- Four of these hang a light plastic frame, which carries the top of a rubber bellows, under the steel deck of a tilting table.
- Datum: the deck's underside. The frame's inner floor lies 89 mm below it.
- At each place the 12 mm deck and the 4 mm frame floor have a 5.5 mm hole in line.
- The frame's opening begins at least 17 mm from the hole's centre.
- Load: the frame's weight and the pull of the folds, small and still to be measured, in both directions as the table tilts.
- The frame, with these on it, is in place before the deck is lowered onto it.
- Damp air, no direct spills.
- 800 a year.

The posts stand on the frame before the deck is lowered onto them, so each end needs its own screw. That makes the post a plain round bar, sawn to 89 mm and tapped M5 at both ends.

The threads are 11 mm deep. Screws that enter by 8 mm never reach the bottom, and 67 mm of solid bar stays between the two holes.

A diameter of 12 mm leaves 3.5 mm of wall round the thread. It also gives the soft plastic floor a seat of about 90 mm² round its 5.5 mm hole, and stays at least 11 mm clear of the opening's edge.

Aluminium 6061-T6 does not rust in damp air and is quick to saw and tap.

The model, in FreeCAD:

```python
"""Frame post. It stands on the frame's inner floor at z = 0; the deck's underside, the brief's datum, is at z = 89."""

import FreeCAD as App
import Part
from FreeCAD import Vector

Z = Vector(0, 0, 1)
COVER_WALL = 4
DECK_Z = (750, 762)
TILT_COVER_Z = 657


def bore(at, along, d, depth):
    """A drilled hole."""
    lead = 0.6
    return Part.makeCylinder(d / 2, depth + lead, at - along * lead, along)


def make_post(high):
    post = Part.makeCylinder(12 / 2, high)
    return post.cut([bore(Z * z, way, 5, 11) for z, way in ((0, Z), (high, -Z))])


result = make_post(DECK_Z[0] - TILT_COVER_Z - COVER_WALL)
Part.show(result)
```
